A robot's connection box is a folded steel body with open ends, and this piece closes the end where the compressed air enters. The body is 200 mm wide in 1.9 mm sheet. Its long sides rise 92.9 mm from the outer face of the back and turn inward as 26 mm rims, leaving 148 mm between them. A foam strip under the lid runs all round, from 5 to 11 mm inside the outer edge, and needs support here too. Two M27 × 1.5 bulkhead unions with 32 mm nuts pass through, 27 mm above the back's outer face, at 41 mm to one side of the width's centre and 1 mm to the other. Fitters may tug each hose with 0.2 kN. The hall is dusty, and 100 boxes are built a year.

This is a sealing job first: the wall must close the body's end and complete the rim under the foam. It is laser cut from the same 1.9 mm gauge as the body, in DC01, which folds well and welds to the body without a change of thickness.

The wall covers the full 200 × 92.9 mm end, with its corners rounded at 4.4 mm to follow the body's bends. One fold makes a rim 14 mm deep, which carries the foam with 3 mm to spare. The rim is 147.2 mm wide, so it drops between the side rims with 0.4 mm at each end, a gap that weld can close. Reliefs 2 mm wide beside the fold keep the sheet from tearing. They run 6.4 mm down from the top edge, and the lowest 4.5 mm opens into the box below the side rims, where the foam cannot keep dust out. So they must be filled with weld as well, with filler rod, and dressed flush.

The union holes are 27.5 mm. At 42 mm apart, the 32 mm nuts still turn past each other.

CAD program (OpenSCAD, mm):

```openscad
// Air wall.

$fn = 96;
eps = 0.01;

THIN = 1.9;
BEND = 2.5;
CABINET_L = 290;
CABINET_W = 200;
CABINET_H = 95;
CABINET_RIM = 26;
BOX_T = THIN;
BOX_END_RIM = 14;
BOX_GAP = 0.4;
BOX_RELIEF = 2;
LID_RISE = 4;

// The lid seats on standoffs, which stand out of the rim.
rim_level = CABINET_H - LID_RISE + BOX_T;

UNION_LEVEL = 27;
UNION_D = 27;
UNION_SPACING = 42;
UNION_Y = -20;

out = CABINET_L / 2;
top = rim_level;
zone = BOX_T + BEND;
half = CABINET_W / 2 - CABINET_RIM - BOX_GAP;

function arc(c, r, from, to, steps = $fn / 4) =
    [for (i = [0:steps])
        let (a = from + (to - from) * i / steps)
        c + r * [cos(a), sin(a)]];

// Holes that go down from the seats.
module drill(d, depth) {
    for (side = [-1, 1])
        translate([out - depth - eps, UNION_Y + side * UNION_SPACING / 2, UNION_LEVEL])
            rotate([0, 90, 0])
                cylinder(d = d, h = depth + 2 * eps);
}

// Section of the bent sheet, in (x, z).
module folded() {
    c = [out - zone, top - zone];
    polygon(concat(
        [[out, top / 2]],
        arc(c, zone, 0, 90),
        [[out - BOX_END_RIM, top], [out - BOX_END_RIM, top - BOX_T]],
        arc(c, BEND, 90, 0),
        [[out - BOX_T, top / 2]]
    ));
}

module rounded(w, h, r) {
    offset(r = r)
        offset(delta = -r)
            translate([-w / 2, 0])
                square([w, h]);
}

// The wall at +x; its rim closes the gap between the long ones.
module box_end() {
    difference() {
        translate([out - BOX_T, 0, 0])
            rotate([90, 0, 90])
                linear_extrude(BOX_T)
                    rounded(CABINET_W, top, zone);
        translate([out - BOX_T - eps, -half - BOX_RELIEF, top - zone - BOX_RELIEF])
            cube([BOX_T + 2 * eps, 2 * (half + BOX_RELIEF), zone + BOX_RELIEF + eps]);
    }
    translate([0, half, 0])
        rotate([90, 0, 0])
            linear_extrude(2 * half)
                folded();
}

difference() {
    box_end();
    drill(UNION_D + 0.5, BOX_T);
}
```
